Behind the line holder on a medical console, hands need a little more room than the flat flank gives. Please design the insert that closes an opening there and forms a shallow recess, at least 6 mm below the inside of the cover.

The cover is 2 mm painted aluminium. It has an upright flat 140 mm wide, from which both sides fall away at 15°. The opening is centred on the flat, 200 wide and 164 high, with 6 mm corners; its width runs across both creases. Nothing may stand outside the cover, and no fastener may show. Wiring starts nearly 40 mm behind the cover's inside.

Hands push on it with perhaps 50 N, and it is wiped with disinfectant. It needs a flame-retardant material. Make 150 a year.

A shallow dish in 150 pieces a year suits thermoforming: the tool is cheap and the draw is only 8 mm, so the 3 mm ABS V0 hardly thins. In a female tool the recess's visible side never touches the mould.

The depth comes from the cover. At the ends of the 200 mm opening its sides have fallen by 30 × tan 15° = 8 mm. A floor set back by the same 8 mm runs straight out to their inside, so the recess needs no wall at front or rear. The cover's own cut edge still stands 2 mm over the insert all round the opening, and dirt would gather in that square corner. It must be filled with a smoothed bead of sealant, 2 mm high, after gluing. Above and below, the floor rises to the cover at 45°, with rounded edges; these ramps also release the part from the tool.

A 10 mm rim follows the inside of the cover all round the opening. It is glued there, which keeps the outside free of fasteners and spreads a push over the glue of the whole rim.

The model, in FreeCAD:

```python
"""Side niche. Its rim is glued behind the window of the right cover."""

import math
import FreeCAD as App
import Part
from FreeCAD import Vector

SHEET = 2
FACET = 15
SIDE_FLAT = 140
NICHE_H = 140
NICHE_W = 200
NICHE_RIM = 10
NICHE_WALL = 3
NICHE_R = 4
NICHE_DEPTH = (NICHE_W - SIDE_FLAT) / 2 * math.tan(math.radians(FACET))


def tan(angle):
    return math.tan(math.radians(angle))


def rounded(*corners):
    """A polygon whose corners (x, y, radius) are rounded."""
    points, edges, ends = [Vector(c[0], c[1], 0) for c in corners], [], []
    for k, (corner, p) in enumerate(zip(corners, points)):
        if len(corner) < 3:
            ends.append((p, None, p))
            continue
        radius = corner[2]
        a = (points[k - 1] - p).normalize()
        b = (points[(k + 1) % len(points)] - p).normalize()
        half = a.getAngle(b) / 2
        reach = radius / math.tan(half)
        middle = p + (a + b).normalize() * (radius / math.sin(half) - radius)
        ends.append((p + a * reach, middle, p + b * reach))
    for k, (start, middle, end) in enumerate(ends):
        if middle is not None:
            edges.append(Part.Arc(start, middle, end).toShape())
        following = ends[(k + 1) % len(ends)][0]
        edges.append(Part.LineSegment(end, following).toShape())
    return Part.Face(Part.Wire(edges))


def mirrored(corners):
    return [(-x, *rest) for x, *rest in corners[::-1]]


def niche_skin(wall=0):
    """All that lies behind the niche's face, set in by wall; the inside of the cover's flat is z = 0."""
    half, ramp, under = NICHE_W / 2 + 2 * NICHE_RIM, NICHE_H / 2 + wall * tan(22.5), -NICHE_DEPTH - 4 * NICHE_RIM
    crease = (SIDE_FLAT / 2 - (SHEET + wall) * tan(FACET / 2), -wall, 2 * NICHE_R - wall)
    bow = [crease, (half, -wall - (half - crease[0]) * tan(FACET)), (half, under)]
    dip = [
        (ramp, -NICHE_DEPTH - wall, NICHE_R + wall),
        (ramp + NICHE_DEPTH, -wall, NICHE_R - wall),
        (ramp + NICHE_DEPTH + 3 * NICHE_RIM, -wall),
        (ramp + NICHE_DEPTH + 3 * NICHE_RIM, under),
    ]
    across = rounded(*bow, *mirrored(bow))
    across.Placement = App.Placement(Vector(0, NICHE_H, 0), App.Rotation(Vector(1, 0, 0), 90))
    along = rounded(*dip, *mirrored(dip))
    along.Placement = App.Placement(Vector(-NICHE_W, 0, 0), App.Rotation(Vector(1, 1, 1), 120))
    skin = across.extrude(Vector(0, -2 * NICHE_H, 0))
    return skin.common(along.extrude(Vector(2 * NICHE_W, 0, 0))).removeSplitter()


width = NICHE_W + 2 * NICHE_RIM
height = NICHE_H + 2 * (NICHE_DEPTH + NICHE_R + NICHE_RIM)
box = Part.makeBox(width, height, 2 * NICHE_DEPTH, Vector(-width / 2, -height / 2, -2 * NICHE_DEPTH))

niche = niche_skin().cut(niche_skin(NICHE_WALL))
niche = niche.common(box).removeSplitter()

result = niche
Part.show(result)
```
